A drone's camera turns through 180° on plastic gears that need backlash. A spring must load the camera gear one way at all angles, so that the picture doesn't rattle. 50,000 are needed a year.

Datum: the fixed bracket's face, with the tilt axis square to it.

- Room: a ring-shaped cup in the gear, 4.6 inside and 8 outside diameter, 2.05 deep from the bracket's face.
- Anchors: a 1 mm hole in the bracket, 1.1 deep, and one in the gear's web, 0.8 thick. With the camera level, both lie 3.2 below the axis, the bracket's 0.75 behind it and the gear's 0.75 in front.
- Torque: at least 1 mN m with the camera looking down, and at most 4 mN m looking up, since the servo is rated at 8.
- The coil must not bind on hub or cup at either end of travel.

Little torque over half a turn asks for a soft spring, wound well beyond its working range. I take 0.28 mm spring steel wire (music wire), five turns at a mean radius of 3.2 when level.

Its rate is 206,000 × 0.28⁴ / (64 × 6.4 × 5) = 0.62 mN m per radian. Wound by 230° with the camera level, it gives 2.5 mN m, and 1.51 and 3.45 at the ends. The highest stress is 32 × 3.45 / (π × 0.28³) = 1,600 MPa, about 60% of music wire's strength.

The program draws the spring wound, as it sits when level. Coiled to that shape, it would give no torque there. Free, it must have 5 − 230/360 = 4.36 turns at a mean radius of 3.2 × 5 / 4.36 = 3.67.

The pitch of 0.32 leaves 0.04 between turns. The wire's centre starts 0.2 from the bracket, so the coil ends at 1.94 when level and at 2.02 when wound furthest, inside the 2.05 available. The coil is 6.7 across outside and 6.1 inside when level. It opens to 7.0 outside looking down and closes to 5.8 inside looking up, so neither cup nor hub binds it. It does touch them, since its round legs can turn in their holes and let it lean: on the cup looking down, on the hub looking up.

Leaning also unwinds it. Looking down, there is 0.49 between coil and cup, so each end swings about its leg by 0.49 / 3.37 rad, or 8°. That leaves 124° of the 140° of winding, and 1.34 of the 1.51 mN m.

The cup must therefore be greased. At a friction of 0.1 the torque can still fall by 0.1 × 1.34 / 3.2 × 4 = 0.17 looking down and rise by 0.1 × 3.45 / 3.2 × 2.3 = 0.25 looking up. That makes 1.2 and at most 3.7 mN m, which leaves 0.2 and 0.3 for the spring's own tolerances. Wire of 0.3, wound by 170° when level, would give 0.8 and 4.0: too weak looking down, and with nothing left for tolerances looking up.

Each end bends into a short leg along the axis, which hooks into its hole without a further part.

The part in build123d (millimetres):

```python
"""Tilt spring. Drawn wound, as it sits with the camera level; z = 0 is the bracket's face. One leg hooks into the bracket, the other into the gear."""

from build123d import *

SPRING_WIRE = 0.28
SPRING_R = 3.2
SPRING_TURNS = 5
SPRING_PITCH = 0.32
SPRING_BEND = 0.5
SPRING_LEG = 0.6
SPRING_GAP = 0.2

top = SPRING_GAP + SPRING_TURNS * SPRING_PITCH
with BuildPart() as spring:
    with BuildLine() as wire:
        coil = Helix(SPRING_PITCH, SPRING_TURNS * SPRING_PITCH, SPRING_R, center=(0, 0, SPRING_GAP))
        for end, way, z in ((0, -1, SPRING_GAP), (1, 1, top)):
            knee = Vector(SPRING_R, way * SPRING_BEND, z + way * SPRING_BEND)
            arc = TangentArc(coil @ end, knee, tangent=(coil % end) * way)
            Line(knee, knee + (arc % 1) * SPRING_LEG)
    path = wire.wire()
    with BuildSketch(Plane(path @ 0, z_dir=path % 0)):
        Circle(SPRING_WIRE / 2)
    sweep(path=path)

result = spring.part
```
